Inside the cover of a flow controller, a circuit board of 72 x 54 mm with holes on 63 x 45 mm has to stand upright on an aluminium block and be earthed to it. Taking as datum the midpoint between two M3 threads in the block's top, 14 mm apart along the unit, the board's centre is 22 mm downstream and 39.5 mm up, and its back is 3.5 mm outboard; a third M3 thread, level with the upstream one and 30.5 mm inboard, also takes an earth lead. The board sits on M3 clinch standoffs, 5 mm long, for 4.2 mm holes; the cover's wall leans in to 6 mm behind the board at its top edge, 66.5 mm up, one of the cover's M4 screws runs down 39 mm downstream of the board's centre and 2.9 mm behind its back, and 3,000 are needed yearly.

An L of sheet with one bend reaches all three screws and the board. 5052-H32, 1.5 mm thick, bends well at a 1.5 mm inside radius and is left bare, so screws and standoffs make the earth contact; the block's threads must stay free of anodising.

The upright panel is 72 x 54 mm like the board and backs it fully. Holes on 63 x 45 mm would leave only 4.5 mm from the centres of the standoffs' holes to the panel's edges, where clinch standoffs of this size need about 6 mm, or the edge bulges and the grip suffers. A wider panel would run into the cover's screw, so the panel has its holes on 60 x 42 mm, 6 mm from the edges. The board's designer is asked to move the board's four holes to 60 x 42 mm too, 1.5 mm inward each way; without that the board doesn't fit the standoffs. The 5 mm standoffs include the sheet, so there is 3.5 mm of air behind the board. The panel's outer face is then 5 mm behind the board, 1 mm short of the cover's wall at the top edge. A bend that is 1° too open, which is common in the trade, moves that edge 1.2 mm and into the wall, so the drawing holds the bend to 90 ± 0.5°, or 0.6 mm at the edge, which leaves 0.4 mm to the wall.

The foot is 24 mm wide and 44 mm long, enough to run from the two screws near the bend across to the third, which gives the upright panel a wide base. Its holes are 3.4 mm. The neck between foot and panel is as wide as the foot, and the rest of the panel starts 12.5 mm above the block.

The part in build123d (millimetres):

```python
"""Board bracket. x runs downstream, y inboard and z up from the block's top, with the origin below the board's
centre at the panel's outer face; the midpoint between the two M3 threads is at (-22, 8.5, 0)."""

from build123d import *

CLEAR = {3: 3.4, 4: 4.5}
HEIGHT = 34.5
FLUTE_PITCH = 5.8
LAMPS = [(-i * FLUTE_PITCH, -11) for i in range(4)]
BOARD_T = 1.6
MAIN_SIZE, MAIN_HOLES, MAIN_X, MAIN_Z, LAMP_UP = (72, 54), (60, 42), 70, 74, 6  # the holes keep 6 mm from the edges, for the clinch standoffs
MAIN_Y = LAMPS[0][1] - LAMP_UP - BOARD_T
BRACKET_T, BRACKET_R, BRACKET_CORNER, CLINCH_L, CLINCH_D = 1.5, 1.5, 2, 5, 4.2
BRACKET_Y = MAIN_Y - CLINCH_L
FOOT_W, FOOT_L, FOOT_X, FOOT_PITCH, FOOT_HOLE_Y = 24, 44, -22, 14, 8.5
FOOT_SCREWS = [(MAIN_X + FOOT_X + s * FOOT_PITCH / 2, BRACKET_Y + FOOT_HOLE_Y) for s in (-1, 1)]
BOND_SCREW = (FOOT_SCREWS[0][0], BRACKET_Y + FOOT_L - 5)  # all three threads miss the gas bore that runs through the block


def corners(size):
    return [(sx * size[0] / 2, sy * size[1] / 2) for sx, sy in ((-1, -1), (-1, 1), (1, 1), (1, -1))]


up = MAIN_Z - HEIGHT
with BuildPart() as bracket:
    with BuildSketch(Plane.YZ.offset(FOOT_X)) as section:
        Polygon((0, 0), (FOOT_L, 0), (FOOT_L, BRACKET_T), (BRACKET_T, BRACKET_T), (BRACKET_T, up), (0, up), align=None)
        fillet(section.vertices().sort_by_distance((0, 0))[1], BRACKET_R)
        fillet(section.vertices().sort_by_distance((0, 0))[0], BRACKET_R + BRACKET_T)  # the bend is held to 90 +/- 0.5 degrees
    extrude(amount=FOOT_W / 2, both=True)
    with BuildSketch(Plane.XZ), Locations((0, up)):
        RectangleRounded(*MAIN_SIZE, BRACKET_CORNER)
    extrude(amount=-BRACKET_T)
    with Locations(Plane.XZ), Locations((0, up)), Locations(corners(MAIN_HOLES)):
        Hole(CLINCH_D / 2)
    with Locations((-MAIN_X, -BRACKET_Y)), Locations(*FOOT_SCREWS, BOND_SCREW):
        Hole(CLEAR[3] / 2)

result = bracket.part
```
